Users must be able to read a gripper's type and air pressure on its broad face, and this label gives the space for that text. The face is hard-anodised aluminium, 47.8 mm long, with a flat strip 9.3 mm wide between two fine grooves; the front 14.6 mm are taken by mounting threads and shaft holes beside the strip and should stay clear. The gripper works indoors, is wiped and handled, and may be at most 19 mm thick over everything, with a body of 16.4; 3,000 labels a year.

Thin self-adhesive polyester film suits this: PET stands wiping, sticks to the flat anodised face and needs no holes in the body. It is cut on a steel-rule die, which is cheap for a plain outline.

The label is 27.5 x 5 mm. Centred on the 9.3 mm strip, it leaves 2.15 mm to each groove, so no edge bridges a groove and lifts. Its length fits the 33.2 mm behind the mounting threads with room at both ends.

The corners have a radius of 0.5 mm, because sharp ones peel first when the gripper is handled. At 0.1 mm thick the film brings the gripper to 16.5 mm, well inside the limit.

The model, in build123d:

```python
"""Label."""

from build123d import *

LABEL_L = 27.5
LABEL_W = 5
LABEL_T = 0.1
LABEL_R = 0.5

with BuildPart() as label:
    with BuildSketch():
        RectangleRounded(LABEL_L, LABEL_W, LABEL_R)
    extrude(amount=LABEL_T)

result = label.part
```
